- Carries the clamp force from four spring-loaded screws into the base of a processor cooler.
- Datum: centre of the base block's underside, z up. The part lies below it.
- Block: 59 (x) by 67 (y), with M3 threads at x ±24, y ±29.75.
- A copper plate of 39 (x) by 42 (y) stands down through the part to z −3, where it meets the processor.
- Clamp screws: 4 mm shanks on a 75 x 75 mm square, within 0.2 mm. They slide 3 mm; a 7 mm clip below keeps each one captive.
- Springs, 6.5 mm outside, press down at z 0 with 43 N each, permanently.
- Heat pipes pass 0.5 mm above z 0 beside the block.
- The part and the screws that fix it to the block must stay above z −2.5.
- Needed: 50,000 a year.

The pipes leave no height above the block's underside and the processor little below it, so the part is a flat plate: S355 steel, 2 mm thick, pierced and blanked in a progressive die and nickel plated.

A 59 x 72 mm frame surrounds the copper plate with 1 mm of play. Four diagonal arms, 11 mm wide with round ends, reach the clamp screws. Their 4.4 mm holes let the 4 mm shanks slide, and the arms are wide enough to seat the springs and stop the clips.

The worst section runs through a fixing screw's countersink, 15 mm from the spring, where about 12 mm of width remains: 43 × 15 / (12 × 2² / 6) = 81 MPa, against a yield of 355 MPa.

The fixing holes are countersunk to 6.3 mm from below, so the screw heads lie flush with the sheet.

The model, in FreeCAD:

```python
"""Bracket. Origin in the middle of its lower face, z up; the base block's underside, the brief's datum, lies at z 2 here."""

import math
import FreeCAD as App
import Part
from FreeCAD import Vector

SOCKET = 75
BRACKET_T = 2
BRACKET_D = 72
ARM_W = 11
SHANK_HOLE = 4.4
BRACKET_HOLE = 4  # under the countersink
WINDOW_PLAY, WINDOW_R = 1, 2  # round the contact plate
BLOCK_W = 59
BLOCK_D = 67
WAIST = 39
NOTCH = 52
CONTACT_D = 42
SCREW_SEAT = 6.3
BRACKET_SCREWS = [(sx * 24, sy * (NOTCH + BLOCK_D) / 4) for sx in (-1, 1) for sy in (-1, 1)]


def both_sides(half):
    """Corners (x, y) of a right half, followed by their mirror images."""
    return half + [(-x, y) for x, y in reversed(half)]


def bracket_outline():
    """A frame with four arms along the diagonals."""
    hole, reach = SOCKET / 2, ARM_W / math.sqrt(2)
    corner = [(BLOCK_W / 2, BLOCK_W / 2 - reach), (hole + reach, hole), (hole, hole + reach), (BRACKET_D / 2 - reach, BRACKET_D / 2)]
    return both_sides([(x, -y) for x, y in reversed(corner)] + corner)


def upright_edges(shape):
    """The edges of a shape that run along z."""
    return [e for e in shape.Edges if abs(e.tangentAt(e.FirstParameter).z) > 0.99]


def at_arm_end(edge):
    """Whether an upright edge lies at the round end of an arm."""
    center = edge.CenterOfMass
    return max(abs(center.x), abs(center.y)) > SOCKET / 2


POSTS = [(sx * SOCKET / 2, sy * SOCKET / 2) for sx in (-1, 1) for sy in (-1, 1)]

window_w = WAIST + 2 * WINDOW_PLAY
window_d = CONTACT_D + 2 * WINDOW_PLAY
window = Part.makeBox(window_w, window_d, BRACKET_T, Vector(-window_w / 2, -window_d / 2, 0))
window = window.makeFillet(WINDOW_R, upright_edges(window))

points = [Vector(x, y, 0) for x, y in bracket_outline()]
outline = Part.makePolygon(points + points[:1])
bracket = Part.Face(outline).extrude(Vector(0, 0, BRACKET_T))
bracket = bracket.makeFillet(ARM_W / 2 - 0.1, [e for e in upright_edges(bracket) if at_arm_end(e)])
bracket = bracket.makeFillet(3, [e for e in upright_edges(bracket) if not at_arm_end(e)])
bracket = bracket.cut(window)

for x, y in POSTS:
    bracket = bracket.cut(Part.makeCylinder(SHANK_HOLE / 2, BRACKET_T, Vector(x, y, 0)))

for x, y in BRACKET_SCREWS:
    hole = Part.makeCylinder(BRACKET_HOLE / 2, BRACKET_T, Vector(x, y, 0))
    seat_depth = (SCREW_SEAT - BRACKET_HOLE) / 2  # 90 degree countersink
    seat = Part.makeCone(SCREW_SEAT / 2, BRACKET_HOLE / 2, seat_depth, Vector(x, y, 0))
    bracket = bracket.cut(hole).cut(seat)

result = bracket
Part.show(result)
```
